The column of a laboratory robot turns on a hollow shaft. This housing holds the shaft's two bearings and joins the plates below and above it.

- The lower plate's top face is z = 0; the upper plate's underside is at z = 62. Each has a centring bore of 72 mm and four holes for M5 screws on an 84 mm circle, at 45° to the axes.
- Bearings are 50 × 65 × 7 mm. Shaft shoulder and nut put their outer faces at z = −3 and z = 65.
- The upper plate must be concentric with the shaft, as it carries a sensor that reads a ring on it across 0.3 mm.
- Tipping moment 15 N m; belt pull up to 140 N above the upper bearing; about 90 N of weight.
- Other drive parts and the sensor's lead, which passes down through the upper plate in a bush, leave a space 105 mm in diameter.
- 400 a year, indoors, under covers.

Two bearings and two plates must share one axis, so the housing is a single turned sleeve. It is cut from thick aluminium tube in two chuckings, and each end's bearing seat is turned together with its spigot.

The 71.96 mm spigots stand 3 mm into the plates' bores and centre them with 0.04 mm of play, which the sensor's 0.3 mm gap can bear. The seats run on into the spigots, which puts the bearings 61 mm apart, farther than the plates' faces alone would allow. The tipping moment then loads each with 15 / 0.061 = 246 N.

Between the seats the bore narrows to 61 mm. That leaves a 2 mm shoulder for each outer ring and clears the shaft by 5.5 mm all round.

The outside is 96 mm, which leaves 3.5 mm of metal outside the M5 threads on their 84 mm circle. These are blind, four at each end, with 12 mm of thread.

The part in build123d (millimetres):

```python
"""Bearing housing."""

import math
from build123d import *

PITCH = {2.5: 0.45, 3: 0.5, 4: 0.7, 5: 0.8, 6: 1, 8: 1.25}  # ISO 261 coarse threads
LEAD_IN = 0.5
BEARING_FIT = 0.01
HOUSING_D, HOUSING_H, HOUSING_SPIGOT, HOUSING_SCREW_R, SPIGOT_H = 96, 62, 72, 42, 3  # a spigot at each end centres the lower and the upper plate
TURN_BEARING = (50, 65, 7)
ADD = Mode.ADD
CUT = Mode.SUBTRACT
ORIGIN = [(0, 0)]
AXES = {"x": (Plane.YZ, Vector(1, 0, 0)), "y": (Plane.XZ, Vector(0, 1, 0)), "z": (Plane.XY, Vector(0, 0, 1))}


def ring_of(radius, count, first=0):
    return [(radius * math.cos(a), radius * math.sin(a)) for a in (math.radians(first + 360 * k / count) for k in range(count))]


def outline(corners):
    """A polygon; a third number rounds that corner."""
    points = [c[:2] for c in corners]
    turning = sum(a[0] * b[1] - a[1] * b[0] for a, b in zip(points, points[1:] + points[:1]))
    with BuildSketch() as sketch:
        Polygon(*(points if turning > 0 else points[::-1]), align=None)
        for a, b, radius in (c for c in corners if len(c) > 2 and c[2]):
            fillet(sketch.vertices().sort_by_distance((a, b, 0))[0], radius)
    return sketch.sketch


def facing(spots, level, axis="z", way=1):
    """Places whose z points along the axis, or against it."""
    plane, along = AXES[axis]
    return [Plane(plane.from_local_coords((a, b, 0)) + along * level, plane.x_dir, along * way).location for a, b in spots]


def turned(profile, spots=ORIGIN, level=0, axis="z", way=1, mode=ADD):
    """A profile of (radius, height) revolved at each spot."""
    solid = Solid.revolve((Plane.XZ * outline(profile)).faces()[0], 360, Axis.Z)
    add([solid.moved(place) for place in facing(spots, level, axis, way)], mode=mode)


def tapped(size, start, end, spots=ORIGIN, axis="z"):
    """A blind thread, with the tap drill two pitches deeper."""
    length, core = abs(end - start), (size - PITCH[size]) / 2
    floor = length + 2 * PITCH[size]
    turned([(0, 0), (size / 2, 0), (size / 2, length), (core, length), (core, floor), (0, floor + 0.6 * core)], spots, start, axis, math.copysign(1, end - start), CUT)


def housing_profile(outside, spigot, height, low, high, bearing, waist):
    """A sleeve with a bearing seat at each end; a spigot stands low below it or high above it."""
    r, s, seat, w, c = outside / 2, spigot / 2, (bearing[1] - BEARING_FIT) / 2, bearing[2], LEAD_IN
    under = [(seat + c, -low), (s - c, -low), (s, c - low), (s, 0), (r - c, 0), (r, c)] if low else [(seat + c, 0), (r - c, 0), (r, c)]
    over = [(r, height - c), (r - c, height), (s, height), (s, height + high - c), (s - c, height + high)] if high else [(r, height - c), (r - c, height)]
    top = height + high
    return under + over + [(seat + c, top), (seat, top - c), (seat, top - w), (waist / 2, top - w), (waist / 2, w - low), (seat, w - low), (seat, c - low)]


with BuildPart() as housing:
    turned(housing_profile(HOUSING_D, HOUSING_SPIGOT - 0.04, HOUSING_H, SPIGOT_H, SPIGOT_H, TURN_BEARING, 61))
    tapped(5, 0, 12, ring_of(HOUSING_SCREW_R, 4, 45))
    tapped(5, HOUSING_H, HOUSING_H - 12, ring_of(HOUSING_SCREW_R, 4, 45))

result = housing.part
```
